Please design the door of a flush wall panelboard. It covers the breaker handles, opens at least 160° and is worked by hand, without a key.

It shuts into an opening of 240 x 440 mm with 8 mm corners, against a ledge 7 mm wide that lies 1.5 mm behind the trim's face. From the opening's centre, in that face:
- Two hinge pins, 2.5 mm thick and 45 mm long, are fixed to the door at x 118.5, y ±158.5, with their axis 1.25 mm in front of the face. The middle of each turns in a knuckle 20 mm long and 4.3 mm across.
- The latch's body is 34 mm high and runs from x -51 to -100; its last 5 mm is only 17 mm high. Its bezel, 57 x 39 mm, needs a flat face from x -103.5 to -46.5. The latch grips at most 1.4 mm.

Indoors; 5,000 a year. It should look tidy in a finished wall.

A flat sheet of this size would drum and twist, so the door is pressed with a raised field. I use 1.2 mm steel. With 0.08 mm of powder on each face it is 1.36 mm thick, and the latch grips 1.4. It weighs about 0.239 x 0.439 m x 1.2 mm x 7,850 kg/m³ = 1 kg.

At 238.6 x 438.6 mm it leaves 0.7 mm all round. The flat rim, 5.5 mm wide, shuts on the ledge and carries the hinge pins. The field stands only 2 mm proud of the rim. Opened to 180°, the rim lies 2.5 mm in front of the trim, so the field still clears it by 0.5 mm.

The latch's cut-out is 50 x 35 mm with its narrower nose, and leaves 0.5 mm a side under the bezel. Two notches 20.5 mm long make room for the knuckles.

The part in CadQuery (millimetres):

```python
"""Door."""

from math import atan2, cos, sin, tan
import cadquery as cq

DOOR_T = 1.2
PRESS_RADIUS = 3
OPENING_W, OPENING_H, OPENING_CORNER = 240, 440, 8
DOOR_GAP, DOOR_RIM, DOOR_SLOPE, DOOR_RISE, DOOR_FIELD_CORNER = 0.7, 5.5, 5, 2, 4
DOOR_W, DOOR_H = OPENING_W - 2 * DOOR_GAP, OPENING_H - 2 * DOOR_GAP
HINGE_X, HINGE_SPAN, HINGE_LONG, HINGE_PLAY = 118.5, 317, 20, 0.5
HINGE_NOTCH_DOOR = 4
HINGE_NOTCH_CORNER = 1.5
LATCH_X = -75
LATCH_TAIL = -24
LATCH_NOSE = 20
LATCH_WIDE = 34
LATCH_GUIDE = 25
LATCH_GUIDE_WIDE = 17
LATCH_CUT_OUT_PLAY = 0.5  # a side: the coated edge clears the fillet under the bezel
SIDES = (-1, 1)

# The pressed corners turn about one axis each, at CORNER_X, CORNER_Y
CORNER_INSET = DOOR_RIM + DOOR_SLOPE + DOOR_FIELD_CORNER
CORNER_X, CORNER_Y = DOOR_W / 2 - CORNER_INSET, DOOR_H / 2 - CORNER_INSET


def around(centre, radius, angle):
    """A point on a bend, at an angle from the vertical."""
    return centre[0] + radius * sin(angle), centre[1] + radius * cos(angle)


def section(plane):
    """The pressed sheet's section, from a corner's axis out past the rim."""
    lean = atan2(DOOR_RISE, DOOR_SLOPE)
    inner, outer = PRESS_RADIUS, PRESS_RADIUS + DOOR_T
    crest = (DOOR_FIELD_CORNER - outer * tan(lean / 2), DOOR_RISE - outer)
    foot = (DOOR_FIELD_CORNER + DOOR_SLOPE + inner * tan(lean / 2), inner)
    reach = 1.5 * CORNER_INSET
    return (
        cq.Workplane(plane, origin=(CORNER_X, CORNER_Y, 0))
        .moveTo(0, DOOR_RISE)
        .lineTo(*around(crest, outer, 0))
        .threePointArc(around(crest, outer, lean / 2), around(crest, outer, lean))
        .lineTo(*around(foot, -inner, lean))
        .threePointArc(around(foot, -inner, lean / 2), around(foot, -inner, 0))
        .lineTo(reach, 0)
        .lineTo(reach, -DOOR_T)
        .lineTo(*around(foot, -outer, 0))
        .threePointArc(around(foot, -outer, lean / 2), around(foot, -outer, lean))
        .lineTo(*around(crest, inner, lean))
        .threePointArc(around(crest, inner, lean / 2), around(crest, inner, 0))
        .lineTo(0, DOOR_RISE - DOOR_T)
        .close()
    )


def dished():
    """A pressed panel: its rim's face lies at Z = 0, and its field stands out."""
    quarter = (
        cq.Workplane("XY", origin=(0, 0, DOOR_RISE - DOOR_T))
        .box(CORNER_X, CORNER_Y, DOOR_T, centered=False)
        .union(section("XZ").extrude(CORNER_Y))
        .union(section("YZ").extrude(-CORNER_X))
        .union(section("XZ").revolve(90, (0, 0, 0), (0, 1, 0)))
    )
    sheet = quarter.mirror("YZ", union=True).mirror("XZ", union=True)
    corner = OPENING_CORNER - DOOR_GAP
    blank = cq.Workplane("XY").box(DOOR_W, DOOR_H, 2 * corner).edges("|Z").fillet(corner)
    return sheet.intersect(blank)


HINGES_Y = [side * HINGE_SPAN / 2 for side in SIDES]


def latch_cut_out(play=LATCH_CUT_OUT_PLAY):
    """The outline of the housing's body and of its plate, cut through the field."""
    wide, narrow = LATCH_WIDE / 2 + play, LATCH_GUIDE_WIDE / 2 + play
    tail, nose, guide = LATCH_X - LATCH_TAIL + play, LATCH_X - LATCH_NOSE - play, LATCH_X - LATCH_GUIDE - play
    half = [(tail, wide), (nose, wide), (nose, narrow), (guide, narrow)]
    return (
        cq.Workplane("XY")
        .polyline(half + [(x, -y) for x, y in reversed(half)])
        .close()
        .extrude(DOOR_RISE)
        .edges("|Z")
        .filter(lambda e: abs(e.Center().y) < LATCH_WIDE / 2)
        .fillet(1)
        .edges("|Z and (>Y or <Y)")
        .fillet(1.5)
    )


notch_x = HINGE_X - HINGE_NOTCH_DOOR
hinge_notches = (
    cq.Workplane("XY", origin=(0, 0, -DOOR_T))
    .pushPoints([((notch_x + DOOR_W) / 2, y) for y in HINGES_Y])
    .rect(DOOR_W - notch_x, HINGE_LONG + HINGE_PLAY)
    .extrude(DOOR_T + DOOR_RISE)
    .edges("|Z")
    .fillet(HINGE_NOTCH_CORNER)
)

result = dished().cut(latch_cut_out()).cut(hinge_notches)
```
